- The front cover of a robot's base, which is also its bumper.
- Datum: floor, centreline, axis of the laser scanner.
- Scanner: 62 mm across, looking out above 220 mm.
- Floor plate: underside 61 up, front edge 81 ahead, sides at ±197.5.
- Four angles on rubber mounts (24 N/mm together) carry the cover. Their upright faces, 80 to 101 up, follow its inside: 86 ahead at ±70, and at ±199, 19 ahead.
- Two switch plungers, 173 up at ±58, end 83.2 ahead; they trip after 1.5 mm. The cover needs 5 mm of travel to the rear.
- Tyres: outer faces at ±192.5, axle 91 behind, 174 across, rising 20.
- Chassis walls at ±93 rise past the cover from 41 behind.
- Side covers begin at ±206.5.
- A light wraps each front corner, 113.5 to 125 up, over an open slit down to 102.
- 150 a year; no steel moulds.

Without a steel mould, a deep cover of this size is vacuum formed, here in ABS with a plug to help the draw. Formed with 80 mm of tail, which is cut off afterwards, the sheet stretches to some 2.6 times its area. A 3 mm sheet would end at about 1.2 mm, so the wall of 3 mm takes an 8 mm sheet. Its walls lean 1.2 degrees to leave the tool, and the corners are rounded to 50 mm.

The front stands 89 mm ahead of the scanner, so the inside is 5 mm clear of the floor plate: the travel asked for. The lean leaves 0.5 mm at the plungers, and the switches trip at 2 mm, when the mounts push back with about 48 N. The sides stand at ±202. That leaves some 4 mm to the raised tyre and 4.5 mm to the side covers.

The top is routed open round the scanner, with 7 mm in front of it, so that the nose can move back without touching. Further back the opening widens to 368 mm and lets the chassis walls through. A 23 mm slot round each front corner takes the light in its upper half and stays open below. Trimming needs two set-ups, one for the top and one for the slots.

The part in build123d (millimetres):

```python
"""Nose. The front points to -x, the floor is z = 0, and the scanner's axis stands at x = -227."""

import functools
import math
from build123d import *

WALL = 3  # vacuum-formed ABS covers
DRAFT = 1.2  # upright walls of formed covers lean by this
CLEARANCE = 61
NOSE_FRONT, NOSE_END, NOSE_HALF, NOSE_TOP, NOSE_R, NOSE_CHAMFER = -316, -75, 202, 220, 50, 10
NOTCH_BACK = -191
LIGHT_Z0, LIGHT_Z1 = 102, 125  # corner slots: a lens fills one half, the other is an open slit
NOSE_LIGHT_X = -258
NOSE_LIGHT_Y = 120
SCANNER_X = -227
BUMPER_TRAVEL = 5
X = Vector(1, 0, 0)
Z = Vector(0, 0, 1)
CUT = Mode.SUBTRACT


def tan(degrees):
    return math.tan(math.radians(degrees))


def rounded_path(points, radii, closed=False):
    """Lines and arcs through the points; each corner is rounded by its radius."""
    stops, edges = [], []
    for k, (p, r) in enumerate(zip(points, radii)):
        if not r or not closed and k in (0, len(points) - 1):
            stops.append((p, None, p))
            continue
        back, on = (points[k - 1] - p).normalized(), (points[(k + 1) % len(points)] - p).normalized()
        half = math.radians(back.get_angle(on)) / 2
        stops.append((p + back * (r / math.tan(half)), p + (back + on).normalized() * (r / math.sin(half) - r), p + on * (r / math.tan(half))))
    for k, (a, mid, b) in enumerate(stops):
        if mid is not None:
            edges.append(Edge.make_three_point_arc(a, mid, b))
        ahead = stops[(k + 1) % len(stops)][0]
        if (closed or k + 1 < len(stops)) and (ahead - b).length > 1e-6:
            edges.append(Edge.make_line(b, ahead))
    return edges


def trace(*corners, closed=False):
    """A flat wire through corners (x, y) or (x, y, radius)."""
    return Wire(rounded_path([Vector(*c[:2]) for c in corners], [c[2] if len(c) > 2 else 0 for c in corners], closed))


def outline(*corners):
    """A flat face with those corners."""
    face = Face(trace(*corners, closed=True))
    return face if face.normal_at().Z > 0 else -face


def symmetric(*corners):
    """A face that is mirrored about its first axis; the corners give one half."""
    return outline(*corners, *[(c[0], -c[1], *c[2:]) for c in corners[::-1]])


def rectangle(x0, x1, y0, y1, r=0):
    return outline((x0, y0, r), (x1, y0, r), (x1, y1, r), (x0, y1, r))


def along_x(face, x0, x1, mode=Mode.ADD):
    """Extrudes a face drawn in (y, z)."""
    extrude(Plane.YZ.offset(x0) * face, amount=x1 - x0, dir=X, mode=mode)


def along_z(face, z0, z1, mode=Mode.ADD, draft=0):
    """Extrudes a face drawn in (x, y)."""
    extrude(Plane.XY.offset(z0) * face, amount=z1 - z0, dir=Z, taper=draft, mode=mode)


@functools.cache
def nose_body(inset=0, low=CLEARANCE, end=NOSE_END):
    """The nose as a solid, less that much all round."""
    i = inset + (low - CLEARANCE) * tan(DRAFT)
    with BuildPart() as body:
        along_z(rectangle(NOSE_FRONT + i, end + 80, i - NOSE_HALF, NOSE_HALF - i, NOSE_R - i), low, NOSE_TOP - inset, draft=DRAFT)
        chamfer(body.edges().group_by(Axis.Z)[-1], NOSE_CHAMFER - inset * (2 - math.sqrt(2)))
    return body.part


NOSE_OPENING = symmetric((SCANNER_X - 33 - BUMPER_TRAVEL, 34, 34), (NOTCH_BACK, 34), (NOTCH_BACK, 184, 6), (NOSE_END + 20, 184))
NOSE_SLOT = rectangle(NOSE_LIGHT_Y, NOSE_HALF + 20, LIGHT_Z0, LIGHT_Z1, 6)

with BuildPart() as nose:
    add(nose_body())
    add(nose_body(WALL), mode=CUT)
    split(bisect_by=Plane.YZ.offset(NOSE_END), keep=Keep.BOTTOM)
    along_z(NOSE_OPENING, NOSE_TOP - 2 * WALL, NOSE_TOP, CUT)
    for slot in (NOSE_SLOT, NOSE_SLOT.mirror(Plane.YZ)):
        along_x(slot, NOSE_FRONT, NOSE_LIGHT_X, CUT)

result = nose.part
```
